- A folding solar panel of a toy rover: shut it lies over the deck, open it shows its printed side. Datum: the hinge axis, z up, with the panel shut.
- Hinge on the deck: two pairs of snap jaws for a 3 mm round rod, 21.4 mm over their ends. The outer jaws' tops are 2.5 mm above the axis and fall 15° outward.
- It swings 150° and must stop there against the deck.
- Shut, it rests on a 3.8 mm boss 23.3 mm inward, at z = −1.6. Another panel lies above at z = 0.5.
- An equal panel faces it across a plane 30.9 mm inward. In that plane stand two posts of 4.5 mm, 27.7 mm each side of the panel's middle.
- The printed film, 0.1 mm thick, is on the lower face when shut, and must not be scuffed at its edge.
- A child pushes on the open tip.
- 120,000 a year.

The space between the boss and the panel above sets the thickness. A 2 mm plate from z = −1.7 to 0.3 leaves 0.2 mm above it. Its film lies in a recess 0.2 mm deep behind a 1.3 mm rim, so the edge of the print is sheltered and the film still meets the boss.

The plate is 55 × 27.5 mm. Its corners at the seam are cut back and rounded, which keeps it about 1.6 mm from the posts.

The hinge rod is part of the moulding, so there is no pin to buy. It spans 21.7 mm between two 4 mm knobs, which keep the petal from sliding along the jaws. The heel beside the rod is cut at 45°; at 150° it lies along the jaws' sloping tops, 0.2 mm clear of them. ABS is stiff enough for the thin plate and takes its colour in the pellets. The same piece, turned half round, serves the opposite side.

The heel is too weak a stop for a child's push. The tip is 30.6 mm from the axis and a heel on the jaws bears at most 2.8 mm from it, so a light push of 10 N would put about 110 N on the heel and 100 N on the rod. The jaws would take half of that some 3 mm from each knob, which bends the 3 mm rod at 50 × 3 / 2.65 = 57 MPa; ABS yields at about 40 MPa, so the rod would give way at about 7 N. The petal therefore stops on two stops of the deck, which reach out under the open plate and bear on it 17 mm from the axis, before the heel touches. On the flat plate, which then slopes up at 30°, they would push the rod inward, where the jaws' mouth is. So their tops fall 15° outward like the jaws', and the plate has two notches for them, 3 mm wide and 0.8 mm deep in its upper face when shut, each with a 45° face toward the hinge. Between notch and film 1 mm of plate is left. The stops' force passes 17 × cos 45° = 12 mm from the axis. The same push puts 10 × 30.6 / 12 = 26 N on the stops and about 20 N on the rod, up and outward under the jaws' hooks. That bends the rod at 10 × 3 / 2.65 = 11 MPa, and the arms stay below 20 MPa, half the yield.

The deck's designer is asked for these stops: two ribs 2 mm wide, 8 mm each side of the hinge's middle, that grow from the outer jaws and carry 13 N each. Their tops begin 14.3 mm outward of the axis and are 8.6 mm above it at 14.7 mm; elsewhere the ribs keep 0.5 mm below the open plate. They stand free when the panel is shut, so their edges must be rounded. The deck must have them before the petal is made: without them the petal swings on to about 154° and stops on its heel, which is too weak for a push of 10 N.

The model, in FreeCAD:

```python
"""Side petal, shut. The hinge's axis is at y = -30.9, z = 0; the origin lies in the plane between the two facing panels."""

import FreeCAD as App
import Part
from FreeCAD import Vector
from math import cos, radians, sin

PETAL_T, PETAL_BEVEL = 2, 0.3
PETAL_OUTLINE = [(22, 0.3), (28.2, 5.4), (19.8, 22.9), (13, 27.8)]
TIP_R, SEAM_CORNER_R = 3, 9
PETAL_RIM = 1.3
STICKER_RECESS = 0.2
ROD_D, KNOB_R, KNOB_L, HEEL_R = 3, 2, 2.7, 3.1
HOOK_TOP, STOP_SLOPE = 2.5, 15  # the outer jaw's top over the rod's axis, and its fall outward
SIDE_REACH, SIDE_BLOCK = 30.9, 21.4
PETAL_OPEN = 150
HEEL_GAP = 0.2  # between the heel and the outer jaws when the petal is open
STOP_R, STOP_X, NOTCH_W, NOTCH_H = 17, 8, 3, 0.8  # the deck's stops: distance from the axis and from the hinge's middle, and their notches


def mirrored(points):
    """A half outline and its image across the Y axis, as one loop."""
    return [*points, *[(-x, y) for x, y in reversed(points) if x]]


def prism(points, width, x=0):
    """A (y, z) outline drawn out equally to both sides of its plane at x."""
    corners = [Vector(x - width / 2, y, z) for y, z in points]
    return Part.Face(Part.makePolygon(corners + corners[:1])).extrude(Vector(width, 0, 0))


def petal_plate(z, height, inset=0):
    """The outline that all petals share, as the near one lies on the deck, drawn up from z."""
    corners = [Vector(x, y, z) for x, y in mirrored([(x, -y) for x, y in PETAL_OUTLINE])[::-1]]
    face = Part.Face(Part.makePolygon(corners + corners[:1]))
    if inset:
        face = face.makeOffset2D(-inset)
    plate = face.extrude(Vector(0, 0, height))
    tips = sorted([e for e in plate.Edges if e.BoundBox.ZLength > height / 2], key=lambda e: e.CenterOfMass.x)
    plate = plate.makeFillet(TIP_R - inset, [tips[0], tips[-1]])
    seam = sorted([e for e in plate.Edges if e.BoundBox.ZLength > height / 2], key=lambda e: e.CenterOfMass.y)
    return plate.makeFillet(SEAM_CORNER_R - inset, seam[-2:])


def heel_bevel(length):
    short = radians(180 - PETAL_OPEN + STOP_SLOPE)
    bevel = [(-r, (r * sin(short) - HOOK_TOP * cos(radians(STOP_SLOPE)) - HEEL_GAP) / cos(short)) for r in (HEEL_R - 0.4, HEEL_R + 2)]
    return prism([*bevel, (0.4 - HEEL_R, bevel[1][1])], length + 0.3)


def stop_notch(side):
    """Notch for one of the deck's stops; its far face lies flat on the stop's top when the petal is open."""
    short = radians(180 - PETAL_OPEN + STOP_SLOPE)
    floor, run = PETAL_BEVEL - NOTCH_H, NOTCH_H * cos(short) / sin(short)
    foot, above = run / 2 - STOP_R, floor + 2 * NOTCH_H
    return prism([(foot, floor), (foot - 2 * run, above), (foot + 1, above), (foot + 0.8, floor)], NOTCH_W, side * STOP_X)


# X along the hinge's axis, Y outward
hinge_place = App.Placement(Vector(0, -SIDE_REACH, 0), App.Rotation(Vector(0, 0, 1), 180)).toMatrix()

length, under = SIDE_BLOCK, PETAL_BEVEL - PETAL_T
top, root = PETAL_BEVEL, HEEL_R + 1.2
blend = HEEL_R  # a side petal's arms stay clear of the petal above

petal = petal_plate(under, top - under)
petal = petal.makeChamfer(top, [e for e in petal.Edges if e.BoundBox.ZMin > top - 0.01])

knuckle = [
    Part.makeCylinder(ROD_D / 2, length + 2, Vector(-length / 2 - 1, 0, 0), Vector(1, 0, 0)),
    prism([(-HEEL_R, under), (-HEEL_R, top), (-root, top), (-root, under)], length + 1),
]
for s in (-1, 1):
    x = s * (length + KNOB_L + 0.3) / 2
    knuckle.append(Part.makeCylinder(KNOB_R, KNOB_L, Vector(x - KNOB_L / 2, 0, 0), Vector(1, 0, 0)))
    knuckle.append(prism([(0, under), (0, KNOB_R - 0.5), (-1.2, KNOB_R - 0.5), (-blend, top), (-root, top), (-root, under)], KNOB_L, x))
petal = petal.multiFuse([shape.transformed(hinge_place) for shape in knuckle]).removeSplitter()

# The heel's bevel stays clear of the outer jaws when the petal is open, so that the deck's stops bear first
petal = petal.cut(heel_bevel(length).transformed(hinge_place))
for s in (-1, 1):
    petal = petal.cut(stop_notch(s).transformed(hinge_place))
petal = petal.cut(petal_plate(under, STICKER_RECESS, PETAL_RIM))

result = petal.removeSplitter()
Part.show(result)
```
